Water must not travel along the hollow arms of a farm drone into its electronics. At each end of an arm a seal has to close the 38 mm bore of a carbon and glass tube round a loom 12.5 mm across, made up of two power leads, a signal cable and a hose, in places with two thin antenna leads. It is pushed in from the tube's end, stays put through vibration, hosing and a dip in a paddy, and is needed 32,000 times a year.

A tube bore varies and a loom is never quite round, so the seal has to give at both. I mould it in EPDM, which stands water, sun and fertiliser.

A solid plug would be stiff to push in and would pass every movement of the loom to the outer edge. The section is a U instead: a 3 mm floor joins an outer lip to an inner sleeve, both 2.5 to 3 mm thick. The lip is 39.2 mm across, so the 38 mm bore squeezes it by 0.6 mm all round, and its closed end has a 1 mm chamfer.

The 12.5 mm hole bears on the loom over the full 8 mm length. Gaps between the strands still need a dab of sealant. The open U pulls straight off its core.

The part in FreeCAD (millimetres):

```python
"""Loom seal. Rubber bung that closes an arm and grips its loom"""

import FreeCAD as App
import Part
from FreeCAD import Vector

ARM_D = 42
ARM_WALL = 2
SEAL_L = 8
LOOM_D = 12.5


def turned(profile):
    """Revolves corners (r, z) about z."""
    points = [Vector(x, 0, z) for x, z in profile]
    face = Part.Face(Part.makePolygon(points + points[:1]))
    return face.revolve(Vector(0, 0, 0), Vector(0, 0, 1), 360)


r, hole = ARM_D / 2 - ARM_WALL + 0.6, LOOM_D / 2
seal = turned([(hole, 0), (r - 1, 0), (r, 1), (r, SEAL_L), (r - 2.5, SEAL_L), (r - 3, 3), (hole + 3, 3), (hole + 2.5, SEAL_L), (hole, SEAL_L)])

result = seal
Part.show(result)
```
